A lamp carrier slides over the top of a camera mast and ends 78 mm above the mast's pivot. Its lower end is open: behind it lie the channels with the lamp boards and their soldered links. Close that end, and see that the edge does not hook on cables or hangers when the mast swings through a ceiling void.

The mast is a 15 × 10 mm tube. The carrier's outline at its lower end is 20.4 × 15.4 mm with 3 mm corners. Below it the mast wears a shrink sleeve, 16 × 11 mm outside, which can be cut to end wherever your part begins. The part goes on from the top before the carrier does, and it carries only knocks. Thirty are needed each year.

Left alone, the carrier's end would be a ledge standing 2.2 mm out from the sleeve, just right for catching a cable. The collar turns it into a slope. Over 10 mm of height it grows from 17 × 12 mm to the carrier's own 20.4 × 15.4 mm outline, so only a 0.5 mm step remains at the sleeve.

Its 15.4 × 10.4 mm bore slides over the tube with 0.2 mm a side and leaves room for a film of glue. Nothing pulls on it, so glue is enough and the mast needs no extra hole. The flat upper end, 2.5 mm wide all round, shuts the channels.

The shape changes from nearly square corners to round ones and thins to 0.8 mm at the bottom. Printing it in PA12 powder gives that directly, in a nylon that takes knocks.

The model, in FreeCAD:

```python
"""Lamp collar. The tapered lower end of the lamp carrier, which closes its channels; z from the mast's pivot."""

import FreeCAD as App
import Part
from FreeCAD import Vector

PLAY = 0.2
TUBE_W = 10
TUBE_H = 15
MAST_TOP = 113
CARRIER_X = 20.4
CARRIER_Y = 15.4
CARRIER_R = 3
CARRIER_LOW = 78
TAPER_LOW = 68


def rounded_rectangle(width, height, radius, z):
    x, y = width / 2, height / 2
    cx, cy = x - radius, y - radius
    up = Vector(0, 0, 1)
    return Part.Wire([
        Part.makeLine(Vector(x, -cy, z), Vector(x, cy, z)),
        Part.makeCircle(radius, Vector(cx, cy, z), up, 0, 90),
        Part.makeLine(Vector(cx, y, z), Vector(-cx, y, z)),
        Part.makeCircle(radius, Vector(-cx, cy, z), up, 90, 180),
        Part.makeLine(Vector(-x, cy, z), Vector(-x, -cy, z)),
        Part.makeCircle(radius, Vector(-cx, -cy, z), up, 180, 270),
        Part.makeLine(Vector(-cx, -y, z), Vector(cx, -y, z)),
        Part.makeCircle(radius, Vector(cx, -cy, z), up, 270, 360),
    ])


lower = rounded_rectangle(TUBE_H + 2, TUBE_W + 2, 0.8, TAPER_LOW)
upper = rounded_rectangle(CARRIER_X, CARRIER_Y, CARRIER_R, CARRIER_LOW)
collar = Part.makeLoft([lower, upper], True, False)

bore_x = TUBE_H + 2 * PLAY
bore_y = TUBE_W + 2 * PLAY
collar = collar.cut(Part.makeBox(bore_x, bore_y, MAST_TOP, Vector(-bore_x / 2, -bore_y / 2, 0)))

result = collar
Part.show(result)
```
